- Purpose: plug contact for a 24 V control lead, 10 mA, on a relay module's circuit board.
- Datum: the board's top face, at the tab's centre.
- Board: 1.6 mm thick, with a 1.6 mm hole; 0.9 mm of space below it. The tab is soldered in.
- Epoxy surrounds the tab up to 9.6 mm.
- A plastic lid lies from 12.1 to 14.1 mm, with a slot of 1.6 x 5.6 mm.
- Above the lid a shroud rises to 25.1 mm; the tab must stay below its rim.
- Mates with a 4.8 x 0.8 mm push-on receptacle to IEC 61210, which needs at least 6.5 mm of blade above the lid and a detent.
- The lead is plugged and pulled by hand.
- 30,000 needed a year.

The receptacle fixes the blade at 4.8 x 0.8 mm, so the tab is blanked from 0.8 mm brass strip and tinned, which suits both solder and plug.

Its height is 21.5 mm above the shoulders, which stand 0.14 mm off the board. This leaves 7.5 mm of blade over the lid and keeps the tip 3.5 mm below the shroud's rim, away from fingers and stray strands. The top corners are cut back by 1 mm to lead the receptacle on. A 1.4 mm hole, 3.4 mm from the tip, is the detent.

At the bottom the blade steps down to a pin 1.2 mm wide. Its diagonal is 1.44 mm, which fits the 1.6 mm hole. The 0.4 mm radii at the pin's root stop on the hole's rim, 0.14 mm before the shoulders would touch the board. They and the epoxy round the blade take the push of plugging, so the solder doesn't. The pin is 2.4 mm long and comes out 0.66 mm under the board, inside the space there.

The part in FreeCAD (millimetres):

```python
"""Control tab, drawn flat: Y runs up from the shoulders, and Z from one face of the blade, 0.4 mm from the datum."""

import FreeCAD as App
import Part
from FreeCAD import Vector

TAB_W = 4.8
TAB_T = 0.8
TAB_H = 21.5
TAB_PIN = 1.2
TAB_PIN_L = 2.4
TAB_SIDE = [(TAB_PIN / 2, -TAB_PIN_L), (TAB_PIN / 2, 0), (TAB_W / 2, 0), (TAB_W / 2, TAB_H - 1), (TAB_W / 2 - 1, TAB_H)]
TAB_OUTLINE = TAB_SIDE + [(-x, y) for x, y in reversed(TAB_SIDE)]
TAB_R, DETENT_D, DETENT_Y = 0.4, 1.4, TAB_H - 3.4

points = [Vector(x, y, 0) for x, y in TAB_OUTLINE]
outline = Part.makePolygon(points + points[:1])
tab = Part.Face(outline).extrude(Vector(0, 0, TAB_T))

# Upright edges are the only ones centred at mid-thickness
corners = [e for e in tab.Edges if abs(e.CenterOfMass.z - TAB_T / 2) < 1e-6]
tab = tab.makeFillet(TAB_R, corners)

detent = Part.makeCylinder(DETENT_D / 2, TAB_T + 2, Vector(0, DETENT_Y, -1))

result = tab.cut(detent)
Part.show(result)
```
